The moving frame of a robot's shelf lift, 800 a year, carries a turntable's ring bearing on top and takes 6.3 kN, up to 150 mm off centre. From the ring's centre and seat (y to the tail), the ring has twelve M8 screws and two opposite 8 mm dowels on a 352 mm circle; two 20 mm link shafts cross at y ±165, 49 below, with links running outside x ±205; 30 mm guide posts stand at (±246, −100), hang from 45 below and push with up to 8 kN fore and aft. A reducer with a 52 mm pilot and four M5 on a 62 mm circle hangs at y −273, 15 below, its pinion meshing with the ring, and a camera looks up through the centre from 20 below, on four M3 in a 36 mm square. The reducer is turned 8 degrees clockwise, seen from above. M6 set screws from below lock each link shaft at x ±191, an M8 x 1 home switch stands at (−146, 146), and an M4 screw at (56, 0) holds a cable clamp on top.

Bearing, shafts, posts and gear drive must all stand true to each other, so I make one casting and mill its seats. At 800 a year a sand mould costs little, and A356 fills thin ribs well.

A 10 mm web joins everything. Under the bearing runs a ring rib, two beams carry the lugs for the shafts, and ribs lead from the ring to the post bosses and the reducer's pad. Walls have at least 2 degrees of draft. All of these, and the round pads, run into the web with 3 mm fillets: at a sharp corner the casting can tear as it cools and crack under load. Where ribs, beams, lug pads, ring and bosses meet each other, the model keeps sharp corners, and a note on the casting drawing has the pattern maker round them to the same 3 mm. Pads on the lugs reach x ±204, 1 mm short of the links; only their fillets reach further, right under the web and above the links.

Each post sits 35 deep, with 10 mm of metal left above for its screw. The gears' centre distance hangs on both dowels and the reducer's bore. One dowel has a round hole; the other stands in a slot 10 long that points at the first, so their spacing may stray. The reducer's bore runs right through, so it can be cut from above together with them.

CAD program (CadQuery, mm):

```python
"""Lift frame, drawn in its place in the robot: z counts from the floor, and the ring's seat lies at z = 258."""

from math import cos, pi, radians, sin, tan
import cadquery as cq

HEIGHT = 300
DISC_T = 10
PAD_T = 4
DISC_Z = HEIGHT - PAD_T - DISC_T
MODULE = 3
RING_TEETH = 150
PINION_TEETH = 32
RING_H = 24
RING_STEP = 4
INNER_BOLT_R = 176
OUTER_BOLT_R = 206
RING_BOLTS = 12
TURN_Y = -MODULE * (RING_TEETH + PINION_TEETH) / 2
TURN_SKEW = -8
SEAT_X = 205
DOWEL_D = 8
DOWEL_DEPTH = 10
DOWEL_SLOT = 10  # a pair's second dowel stands in a slot that points at the first, so their distance may stray by 1
LINK_L = 70
LINK_LEAN = 58
PIVOT_Y = 165
PIVOT_Z = 135
KNEE_DZ = LINK_L * cos(radians(LINK_LEAN))
HEAD_Z = PIVOT_Z + 2 * KNEE_DZ
SHAFT_D = 20
LOCK_D = 6
HEAD_LOCK_X = 191
POST_X = 246
POST_Y = -100
POST_D = 30
POST_SEAT = 35
POST_BOSS_Z = 213
FRAME_TOP = DISC_Z - RING_H - RING_STEP
FRAME_T, FRAME_WEB, FRAME_HALF_L, FRAME_DRAFT, LUG_T, LUG_R, LUG_PAD_R, CAST_R = 20, 10, 200, 2, 20, 22, 17, 3
FRAME_Z, FRAME_HALF_W = FRAME_TOP - FRAME_T, SEAT_X - 1
CLAMP_HOLES, CLAMP_RECESS, GATE_FLAT = [(x, y) for x in (-140, 140) for y in (-178, 178)], (22, 5), (100, 16, 0.5)  # for fixture and gate
TURN_PILOT = 52
TURN_BOLT_R = 31
TURN_POCKET = (76, 3)
TURN_Z = 243
BEAM_Z = 218
HOME_ANGLE = 135
CAMERA_BOLTS = 36
LENS_HOLE = 24
FRAME_CLAMP = (56, 0)
CLEAR = {3: 3.4, 4: 4.5, 5: 5.5, 6: 6.6, 8: 9, 10: 11, 12: 13.5}
SIDES = (1, -1)


def circle_points(radius, count, start=0.0):
    return [(radius * cos(radians(start) + 2 * pi * k / count), radius * sin(radians(start) + 2 * pi * k / count)) for k in range(count)]


def grid_points(width, length):
    return [(x * width / 2, y * length / 2) for x in SIDES for y in SIDES]


def across(x, y, z, side=1):
    """A workplane whose z points to the robot's left (side 1) or right, and whose y is up."""
    return cq.Workplane(cq.Plane(origin=(x, y, z), xDir=(0, side, 0), normal=(side, 0, 0)))


def below(z):
    """A workplane whose z points down; its x runs backwards, its y is the robot's."""
    return cq.Workplane(cq.Plane(origin=(0, 0, z), xDir=(-1, 0, 0), normal=(0, 0, -1)))


def dowel_slot(x, y, depth, angle=0):
    """A slot as wide as a dowel, with a lead-in."""
    place = (x, y, FRAME_TOP)
    slot = cq.Workplane("XY", origin=place).slot2D(DOWEL_SLOT, DOWEL_D, angle).extrude(-depth)
    lead_in = (
        cq.Workplane("XY", origin=place)
        .slot2D(DOWEL_SLOT + 1, DOWEL_D + 1, angle)
        .workplane(offset=-1)
        .slot2D(DOWEL_SLOT - 1, DOWEL_D - 1, angle)
        .loft()
    )
    return slot.union(lead_in)


def outlined(corners):
    return cq.Sketch().polygon([*corners, corners[0]])


def frame_pads():
    """Round pads under the lift frame: place, diameter, height of the face and draft."""
    return [*[((side * POST_X, POST_Y), 50, POST_BOSS_Z, 4) for side in SIDES], ((0, TURN_Y), 84, TURN_Z, 10), ((0, 0), 66, FRAME_Z, 10),
            (circle_points(OUTER_BOLT_R, 1, HOME_ANGLE)[0], 22, FRAME_Z, 10)]


def ring_dowels():
    return circle_points(INNER_BOLT_R, 2, 180 / RING_BOLTS)


def frame_outline():
    side = [(49, TURN_Y - 49), (49, TURN_Y + 10), (80, -FRAME_HALF_L), (FRAME_HALF_W + 6, -FRAME_HALF_L), (FRAME_HALF_W + 6, POST_Y - 64), (POST_X + 33, POST_Y - 28),
            (POST_X + 33, POST_Y + 28), (FRAME_HALF_W + 6, POST_Y + 74), (FRAME_HALF_W + 6, FRAME_HALF_L)]
    return outlined(side + [(-x, y) for x, y in side[::-1]]).vertices().fillet(20)


def frame_window():
    """The window behind the camera's bar; the other one lies opposite."""
    radius = INNER_BOLT_R - 24
    return (
        cq.Sketch()
        .circle(radius)
        .push([(0, 78 / 2 - radius)])
        .rect(2 * INNER_BOLT_R, 2 * radius, mode="s")
        .reset()
        .vertices()
        .fillet(15)
    )


def drafted(sketch, height, spread):
    """A body that grows by spread on all sides over its height."""
    foot = sketch.reset().wires().val()
    head = foot.offset2D(spread, "intersection")[0].translate(cq.Vector(0, 0, height))
    return cq.Workplane(obj=cq.Solid.makeLoft([foot, head]))


def rib_section(left, right, bottom, draft):
    """A rib that hangs from the lift frame's web and runs into it with fillets."""
    web = FRAME_TOP - FRAME_WEB
    spread = (web - bottom) * tan(radians(draft))
    foot = spread + CAST_R + 0.2
    flank = [(0, bottom), (spread, web), (foot, web), (foot, web + 1)]
    corners = cq.selectors.BoxSelector((left - spread - 0.1, web - 0.1, -1), (right + spread + 0.1, web + 0.1, 1))
    return (
        outlined([(right + x, z) for x, z in flank] + [(left - x, z) for x, z in flank[::-1]])
        .vertices(corners)
        .fillet(CAST_R)
    )


def crossed(front, flank):
    """A body with fillets on all four sides, from its rib sections over x and over y."""
    return (
        cq.Workplane("XZ").placeSketch(front).extrude(2 * FRAME_HALF_L, both=True)
        .intersect(cq.Workplane("YZ").placeSketch(flank).extrude(2 * FRAME_HALF_L, both=True))
    )


def web_rib(x, y, width, length, bottom):
    """A rib about (x, y) with 10 degrees of draft; its width and length count at the web."""
    inset = (FRAME_TOP - FRAME_WEB - bottom) * tan(radians(10))
    return crossed(*[rib_section(middle - size / 2 + inset, middle + size / 2 - inset, bottom, 10) for middle, size in ((x, width), (y, length))])


def frame_beam():
    """The beam on the robot's left, with its two lugs."""
    web, low = FRAME_TOP - FRAME_WEB, HEAD_Z - LUG_R - 1
    tip = PIVOT_Y + LUG_R + 4
    half = [(tip + CAST_R, web + 1), (tip + CAST_R, web), (tip, web), (PIVOT_Y + LUG_R, HEAD_Z - LUG_R), (PIVOT_Y - LUG_R + 4, HEAD_Z - LUG_R), (PIVOT_Y - 55, BEAM_Z)]
    side_view = (
        outlined(half + [(-y, z) for y, z in half[::-1]])
        .vertices(cq.selectors.BoxSelector((-tip, 0, -1), (tip, web - 1, 1)))
        .fillet(16)
        .reset()
        .vertices(cq.selectors.BoxSelector((-tip - 1, web - 0.5, -1), (tip + 1, web + 0.5, 1)))
        .fillet(CAST_R)  # the lugs' ends at the web
    )
    front = rib_section(FRAME_HALF_W - LUG_T, FRAME_HALF_W - 5.5, low, FRAME_DRAFT)
    beam = (
        cq.Workplane("YZ", origin=(FRAME_HALF_W - 2 * LUG_T, 0, 0)).placeSketch(side_view).extrude(3 * LUG_T)
        .intersect(cq.Workplane("XZ").placeSketch(front).extrude(FRAME_HALF_L, both=True))
    )
    for end in SIDES:  # pads that the upper links run against
        pad_front = rib_section(FRAME_HALF_W - LUG_T / 2, FRAME_HALF_W, low, 0)
        beam = beam.union(crossed(pad_front, rib_section(end * PIVOT_Y - LUG_PAD_R, end * PIVOT_Y + LUG_PAD_R, HEAD_Z - LUG_PAD_R, FRAME_DRAFT)))
    return beam


def frame_casting():
    """The lift frame as cast: a web, a ring under the slewing bearing, two beams with lugs, pads and ribs."""
    # Corners at the web have their fillets; those of ribs, beams, pads, ring and bosses with each other get CAST_R by the casting drawing's note
    web, middle = FRAME_TOP - FRAME_WEB, FRAME_TOP - CLAMP_RECESS[1]
    spread = CLAMP_RECESS[1] * tan(radians(FRAME_DRAFT))
    window = drafted(frame_window(), CLAMP_RECESS[1], spread)
    frame = (
        drafted(frame_outline(), CLAMP_RECESS[1], -spread)
        .cut(window)
        .cut(window.rotate((0, 0, 0), (0, 0, 1), 180))
        .mirror("XY", union=True)
        .translate((0, 0, middle))
    )
    recess = cq.Solid.makeCone(CLAMP_RECESS[0] / 2, CLAMP_RECESS[0] / 2 + 1, FRAME_WEB)
    frame = (
        frame.copyWorkplane(cq.Workplane("XY", origin=(0, 0, middle)))
        .pushPoints(CLAMP_HOLES)
        .cutEach(lambda place: recess.moved(place), True)
    )
    ring = rib_section(INNER_BOLT_R - 12, INNER_BOLT_R + 12, FRAME_Z + 2, 20)
    frame = frame.union(cq.Workplane("XZ").placeSketch(ring).revolve(360, (0, 0, 0), (0, 1, 0)))
    for (x, y), diameter, face, draft in frame_pads():
        pad = rib_section(-diameter / 2, diameter / 2, face, draft).reset().push([(-100, web)]).rect(200, 200, mode="s").reset()
        frame = frame.union(cq.Workplane("XZ", origin=(x, y, 0)).placeSketch(pad).revolve(360, (0, 0, 0), (0, 1, 0)))
    for side in SIDES:
        frame = frame.union(web_rib(side * (POST_X + INNER_BOLT_R - 16) / 2, POST_Y, POST_X - INNER_BOLT_R + 16, 36, BEAM_Z + 3))
    frame = frame.union(web_rib(0, (TURN_Y - INNER_BOLT_R) / 2, 36, -TURN_Y - INNER_BOLT_R, TURN_Z + 1))
    beam = frame_beam()
    return frame.union(beam).union(beam.rotate((0, 0, 0), (0, 0, 1), 180))


def turn_bolts():
    return [(x, TURN_Y + y) for x, y in circle_points(TURN_BOLT_R, 4, 45 + TURN_SKEW)]


def head_locks():
    """Places of the set screws under the lugs."""
    return [(side * HEAD_LOCK_X, end * PIVOT_Y) for end in SIDES for side in SIDES]


frame = frame_casting()
frame = frame.cut(
    cq.Workplane("XY", origin=(0, FRAME_HALF_L + GATE_FLAT[1] / 2 - GATE_FLAT[2], FRAME_TOP))
    .slot2D(GATE_FLAT[0] + GATE_FLAT[1], GATE_FLAT[1])
    .extrude(-FRAME_WEB)
)
for side in SIDES:
    frame = (
        frame.copyWorkplane(across(side * FRAME_HALF_W, 0, HEAD_Z, side))
        .pushPoints([(end * PIVOT_Y, 0) for end in SIDES])
        .cskHole(SHAFT_D, SHAFT_D + 1, 90, LUG_T + 4)
    )
frame = frame.copyWorkplane(below(HEAD_Z - LUG_R)).pushPoints(head_locks()).hole(LOCK_D, LUG_R)
posts = [(side * POST_X, POST_Y) for side in SIDES]
frame = (
    frame.copyWorkplane(below(POST_BOSS_Z))
    .pushPoints(posts)
    .cskHole(POST_D, POST_D + 1, 90, POST_SEAT)
    .pushPoints(posts)
    .hole(CLEAR[12], FRAME_TOP - POST_BOSS_Z)
)
frame = frame.copyWorkplane(below(TURN_Z)).pushPoints([(0, TURN_Y)]).cskHole(TURN_PILOT, TURN_PILOT + 1, 90, FRAME_T)
frame = (
    frame.copyWorkplane(cq.Workplane("XY", origin=(0, 0, FRAME_TOP)))
    .pushPoints([(0, 0)])
    .hole(LENS_HOLE, FRAME_T)
    .pushPoints(grid_points(CAMERA_BOLTS, CAMERA_BOLTS))
    .hole(CLEAR[3], FRAME_T)
    .pushPoints(circle_points(INNER_BOLT_R, RING_BOLTS) + circle_points(OUTER_BOLT_R, 1, HOME_ANGLE))
    .hole(8, FRAME_T)
    .pushPoints([(0, TURN_Y)])
    .hole(*TURN_POCKET)
    # A blind reamed hole, drilled a little deeper
    .pushPoints(ring_dowels()[:1])
    .cskHole(DOWEL_D, DOWEL_D + 1, 90, DOWEL_DEPTH + 0.5)
    .pushPoints(ring_dowels()[:1])
    .hole(DOWEL_D - 0.2, DOWEL_DEPTH + 2)
    .cut(dowel_slot(*ring_dowels()[1], DOWEL_DEPTH + 0.5, 180 / RING_BOLTS))
    .pushPoints(CLAMP_HOLES)
    .hole(CLEAR[6], FRAME_T)
    .pushPoints(turn_bolts())
    .hole(CLEAR[5], FRAME_T)
    .pushPoints([FRAME_CLAMP])
    .hole(4, FRAME_T)
)

result = frame
```
